- Carries a temperature probe through the wall of a heated vacuum chamber, and seals it.
- Datum: the wall's inside face; distances run outward.
- The wall is 3.42 mm stainless steel 304 with a 12.8 hole, and the joint to it must be vacuum tight.
- Lagging covers the wall out to 63.4. A rubber grommet in the next partition begins at 69.5.
- The probe is a 4 mm rod with an M8 × 1 thread 10 long under a 13 mm hexagon. It seals on a copper ring 8 × 12 × 1.
- The rod reaches 135 into the chamber and passes 8 under a shelf, so it must run square to the wall.
- Full vacuum inside; wall up to 265 °C; solvent vapour.
- 600 a year, one per oven.

The seal has to be reached with a spanner, so the boss carries it out through the lagging: 64 long, its mouth 0.6 beyond the boards and 5.5 short of the grommet.

I turn it from 304 bar, which welds to the wall without a change of metal. The outside is 12.7, to slip into the 12.8 hole. Less its outer chamfer, the end face is 12.1 across and backs the 12 mm copper ring out to its edge. Turned in the same setting as the thread, it keeps the probe square to the boss. The hole's 0.1 of play lets the boss lean over 1.5°, so a jig must hold it square to the wall until it is welded; 1° of tilt there would move the tip 2.4 mm.

The M8 × 1 thread is 12 deep for the 9 mm that enters past the ring. Behind it a 7 mm bore leaves 1.5 round the rod. The steel round the thread is 2.35 thick. The boss is passivated after welding.

The part in build123d (millimetres):

```python
"""Probe boss."""

from build123d import *

MAIN_TUBE = 12.7
PROBE_BOSS = 64
PROBE_THREAD = (8, 1, PROBE_BOSS - 12, PROBE_BOSS)


def turned(profile, plane=Plane.XY, mode=Mode.ADD):
    """A profile of (radius, height) points, revolved about the plane's z. A third number chamfers that corner."""
    with BuildSketch(Plane(plane.origin, plane.x_dir, -plane.y_dir)) as half:
        Polygon(*[point[:2] for point in profile], align=None)
        for r, z, size in (point for point in profile if len(point) == 3):
            chamfer(half.vertices().sort_by_distance((r, z, 0))[0], size)
    revolve(half.sketch, Axis(plane.origin, plane.z_dir), mode=mode)


d, pitch, floor, mouth = PROBE_THREAD
core = (d - pitch) / 2
with BuildPart() as stub:
    turned([(core, 0, 0.3), (MAIN_TUBE / 2, 0, 0.3), (MAIN_TUBE / 2, mouth, 0.3), (d / 2, mouth, 0.2), (d / 2, floor), (core, floor)])

result = stub.part
```
